Our drone's spray tank needs an outlet at its lowest point that can be opened by hand to clean a strainer.

The tank is HDPE with a 3 mm wall. Its underside is flat there and has a 34.5 mm hole. Your part is fixed to the outside of that wall for good, without leaking. A screw cap closes it: 40 mm thread, 2 mm pitch, the thread reaching to 22 mm from the wall, where a flat ring of 24 x 38 mm seals on the end face. The cap's skirt stops 7 mm from the wall.

The strainer drops in from the open end. Its body is 21 mm across, and its rim is 30.7 mm across and 1.5 mm thick and must not stand proud of the end face. Pressure is only the depth of liquid, but people will twist the cap hard. Crop chemicals; 150 a year.

To be welded to an HDPE tank the neck must be HDPE too. At 150 a year I turn it from bar, thread included, and spin-weld it on.

A pilot of 34 mm reaches 3 mm through the tank's hole and centres the neck while it spins. The weld is under a flange 50 mm across and 4 mm thick, wider than the thread, so that a hard twist on the cap is spread over more area.

The bore is 28 mm and lets liquid flow round the strainer. At the mouth a recess, 31 mm across and 1.5 mm deep, takes the strainer's rim flush, so one ring seals the end face and holds the rim down.

The thread starts after a 4 mm relief, which lets the tool run out. The wall there is 4.5 mm, enough for hand torque.

CAD program (CadQuery, mm):

```python
"""Outlet neck, drawn mouth up; under the tank its mouth points down. z = 0 is the outside of the tank's wall."""

import math
import cadquery as cq

TANK_WALL = 3
FLANGE_T = 4
NECK_PILOT = 3
OUTLET_FLANGE = 50
OUTLET_THREAD = 40
OUTLET_BORE = 28
OUTLET_H = 22
OUTLET_PITCH = 2
STRAINER_RIM, STRAINER_RIM_T = 31, 1.5


def turned(points):
    """Revolves a half section of (radius, z) about z."""
    return cq.Workplane("XZ").polyline(points).close().revolve(360, (0, 0, 0), (0, 1, 0))


def run_out(pitch):
    """The width of the relief at the end of a thread."""
    return min(max(2, 2 * pitch), 6)


def stud(size, pitch, root, tip):
    """The outline of an outside thread, from the relief at its shoulder to its chamfered tip."""
    way, r, relief, gap = math.copysign(1, tip - root), size / 2, size / 2 - 0.75 * pitch, run_out(pitch)
    lead = min(0.7 * pitch, 2)
    return [(relief, root), (relief, root + way * gap), (r, root + way * gap), (r, tip - way * lead), (r - lead, tip)]


def neck_section(flange, thread, pitch, bore, height, recess=0):
    """A threaded neck, spin-welded by its flange to the tank; a recess in its mouth takes a strainer's rim."""
    pilot, floor = bore / 2 + NECK_PILOT, height - STRAINER_RIM_T
    lip = [(recess / 2, height), (recess / 2, floor), (bore / 2, floor)] if recess else [(bore / 2, height)]
    return [(bore / 2, -TANK_WALL), (pilot, -TANK_WALL), (pilot, 0), (flange / 2, 0), (flange / 2, FLANGE_T), *stud(thread, pitch, FLANGE_T, height), *lip]


neck = turned(neck_section(OUTLET_FLANGE, OUTLET_THREAD, OUTLET_PITCH, OUTLET_BORE, OUTLET_H, STRAINER_RIM))

result = neck
```
